Our fork mast has two upright steel channels, 130 mm deep fore and aft. They stand with their backs outward, 660 mm apart over the backs, and their flanges reach 50 mm inward. You have the piece that joins their lower ends and carries the lifting ram.

The ram stands midway between the channels, 25 mm behind the middle of their depth. Its foot is 73 mm across and has an M16 thread in its centre. It pushes down with up to 50 kN when the oil reaches full pressure. The forks' carriage comes down close in front, so stay within the channels' depth.

The mast works in mud and wet grass. One each, 100 a year.

The piece is a beam on two supports, 560 mm apart between the channels' flanges, with the ram in the middle: 50 kN x 0.56 m / 4 = 7 kN m.

The depth is limited to 130 mm, so thickness must do the work. Past the bolt hole, 112.5 mm of width is left. At 40 mm thick the stress is 7 kN m / 30,000 mm³ = 233 MPa. At 30 mm the same sum gives 415 MPa, above the yield of S355. The welds to the channels stiffen the ends and lower the real value, but the thickness does not rely on that.

So it is a plain block of S355 plate, 130 x 660 x 40 mm, cut to outline and flush with both channels. One 17.5 mm hole, 25 mm behind the middle, takes an M16 bolt from below into the ram's foot. The push goes straight into the plate; the bolt only keeps the ram in place. It has no ribs or pockets of its own, but mud can lie on its flat top and in the feet of the channels, which it closes. These are open toward the middle, so they can be hosed out with the forks raised.

CAD program (build123d, mm):

```python
"""Mast sole. x runs forward from the mast's pivot, 115 mm behind the middle of the channels' depth; y = 0 is midway between them and z = 0 is the underside."""

from build123d import *

CHANNEL = (130, 50, 12)
MAST_X = 115
OUTER_WEB = 330
SOLE_T = 40
RAM_X = 90
CLEAR = {3: 3.4, 5: 5.5, 6: 6.6, 8: 9, 10: 11, 12: 13.5, 16: 17.5}
CUT = Mode.SUBTRACT


def holes(d, *points):
    """Round holes in the open sketch."""
    with Locations(*points):
        Circle(d / 2, mode=CUT)


with BuildPart() as part:
    with BuildSketch():
        with Locations((MAST_X, 0)):
            Rectangle(CHANNEL[0], 2 * OUTER_WEB)
        holes(CLEAR[16], (RAM_X, 0))
    extrude(amount=SOLE_T)

result = part.part
```
